We need the panel that closes the upper back of a robot's mast and lets the head's cables out. The mast's back leans, so measure in its plane: down from the line of the two top screws, and sideways from the centreline.

The top cap has M3 nuts at ±18 mm on that line, and its upper face is 12 mm above it. The two side rails have M3 nuts at ±42.7, 24 mm down, and at ±53.1, 139.5 mm down; their outer faces lie 9 mm outside those nuts. The cables pass a rubber grommet that needs a 25 mm hole on the centreline, 26 mm down.

Below 156 mm the mast must stay open for the customer's equipment. The panel helps the mast resist 1.3 N m of twist from the neck motor. Indoors, 100 a year.

The rails and the cap already offer flanges on three sides, so the panel needs no folds of its own. It is a laser-cut blank of 1.5 mm 5052-H32.

Its shape follows the neighbours. The sides run along the rails' outer faces, which makes a trapezoid 127 mm wide at the bottom and 98 mm at the top, about 162 mm high. The lower edge lies 154.6 mm under the top screws, so it reaches past the lowest pair of nuts and still leaves the equipment's space open. The corners are rounded to 4 mm, because hands reach in under this edge.

Six 3.6 mm holes for M3 screws join it to all three neighbours, and so it closes the upper mast into a box, which is what resists twist. The 25 mm cable hole leaves 17 mm of metal to the nearest top screw hole.

The model, in OpenSCAD:

```openscad
/*
Mast back.

The origin lies on the centreline at the mast's foot, 405.7 mm below the line of the top screws in the panel's plane.
y runs up the panel, and z = 0 is the face that lies on the flanges. The heights below are plumb, from the mast's foot.
*/

$fn = 96;

SKIN = 1.5;
CLEAR_M3 = 3.6;
MAST_HEIGHT = 416;
BACK_TOP = 411;
CAP_SCREW_X = 18;
CAP_SCREW_Z = 404;
RAIL_FOOT_X = 86;
RAIL_TOP_X = 48.5;
RAIL_SCREW = 9;
MAST_DEPTH = 112;
CAP_DEPTH = 72;
BACK_SCREWS_Z = [265, 380];
BACK_BOTTOM = 250;
BACK_GROMMET_Z = 378;
LARGE_GROMMET = 25;
CORNER = 4;
eps = 0.01;

REAR_LEAN = MAST_DEPTH - CAP_DEPTH;
RAIL_LEAN = RAIL_FOOT_X - RAIL_TOP_X;

// Distance up the sloping panel to a plumb height, on the face that lies "out" from the flanges.
function up_panel(z, out = 0) =
    (z * norm([MAST_HEIGHT, REAR_LEAN]) - out * REAR_LEAN) / MAST_HEIGHT;

// Half-width at a plumb height, "inset" square to the rail.
function rail_x(z, inset = 0) =
    RAIL_FOOT_X - (z * RAIL_LEAN + inset * norm([MAST_HEIGHT, RAIL_LEAN])) / MAST_HEIGHT;

module outline() {
    offset(r = CORNER) offset(delta = -CORNER)
        polygon([
            [-rail_x(BACK_BOTTOM), up_panel(BACK_BOTTOM)],
            [rail_x(BACK_BOTTOM), up_panel(BACK_BOTTOM)],
            [rail_x(BACK_TOP), up_panel(BACK_TOP)],
            [-rail_x(BACK_TOP), up_panel(BACK_TOP)]
        ]);
}

module hole(x, y, diameter) {
    translate([x, y, -eps])
        cylinder(d = diameter, h = SKIN + 2 * eps);
}

difference() {
    linear_extrude(SKIN) outline();

    for (side = [-1, 1]) {
        hole(side * CAP_SCREW_X, up_panel(CAP_SCREW_Z, SKIN), CLEAR_M3);
        for (z = BACK_SCREWS_Z)
            hole(side * rail_x(z, RAIL_SCREW), up_panel(z), CLEAR_M3);
    }

    hole(0, up_panel(BACK_GROMMET_Z, SKIN), LARGE_GROMMET);
}
```
